A satellite receiver stands on a thin mast above the electronics housing of a small workboat. We need the fitting that joins mast to housing.
- Mast: aluminium tube, 8 mm outside, 5 mm bore, 90 mm long, upright, bonded in.
- Housing: a flat round pad 50 mm across, with four M3 inserts on a 36 mm circle and a 10 mm hole in its middle. An O-ring, 16 mm bore and 2 mm cord, lies in the pad round that hole.
- A 4 mm cable comes down the mast into the housing, through a sleeve grommet made for a 6.5 mm hole.
- The mast must be held while its adhesive cures.
- Worst load: 20 N sideways, 104 mm above the pad.
- Spray and sun. Ten a year.

Everything about this fitting is round, so at ten a year it is turned from 6061-T6 bar and anodised, with the bonded bore left bare.

The flange is 48 mm across and 4 mm thick. It covers the O-ring and takes four M3 screws on the 36 mm circle. The side load gives 20 x 104 = 2,080 N mm at the pad. Screw rows 25.5 mm apart turn that into 82 N, or 41 N for each of two screws.

A 16 mm hub rises to 24 mm and holds the mast in an 8.1 mm bore, 20 mm deep. The bore stops at the flange, where a 6.5 mm hole goes on through: the tube stands on the step, and the grommet sits below it. One M3 thread crosses the hub wall, nearly 4 mm thick, for a screw that holds the tube while the epoxy sets.

CAD program (CadQuery, mm):

```python
"""Mast foot."""

import cadquery as cq

CLEAR = {2.5: 2.9, 3: 3.4, 4: 4.5, 5: 5.5, 6: 6.6}
BORE_LEAD_IN = 0.4
FOOT_D, FOOT_T, HUB_D, FOOT_H, FOOT_CIRCLE = 48, 4, 16, 24, 36
MAST_D = 8
MAST_PLAY = 0.1
MAST_CLAMP_Z = 17
GROMMET_HOLE = 6.5


def flanged_hub(flange_d, flange_t, hub_d, height):
    """The outline (r, z) of a flange with a hub on it, from the hub's end to the flange's far face; every edge but the last is broken 0.5."""
    r, h, c = flange_d / 2, hub_d / 2, 0.5
    return [(h - c, height), (h, height - c), (h, flange_t + 1), (h + 1, flange_t), (r - c, flange_t), (r, flange_t - c), (r, 0)]


foot = (
    cq.Workplane("XZ")
    .polyline([(0, FOOT_H), *flanged_hub(FOOT_D, FOOT_T, HUB_D, FOOT_H), (0, 0)])
    .close()
    .revolve(360, (0, 0), (0, 1))
)

bore_d = MAST_D + MAST_PLAY
foot = (
    foot.copyWorkplane(cq.Workplane("XY", origin=(0, 0, FOOT_H)))
    .cskHole(bore_d, bore_d + 2 * BORE_LEAD_IN, 90, depth=FOOT_H - FOOT_T)
    .hole(GROMMET_HOLE)
)

foot = (
    foot.copyWorkplane(cq.Workplane("XY"))
    .polarArray(FOOT_CIRCLE / 2, 45, 360, 4)
    .circle(CLEAR[3] / 2)
    .cutBlind(FOOT_T)
)

foot = (
    foot.copyWorkplane(cq.Workplane("YZ"))
    .pushPoints([(0, MAST_CLAMP_Z)])
    .circle(3 / 2)
    .cutBlind(HUB_D)
)

result = foot
```
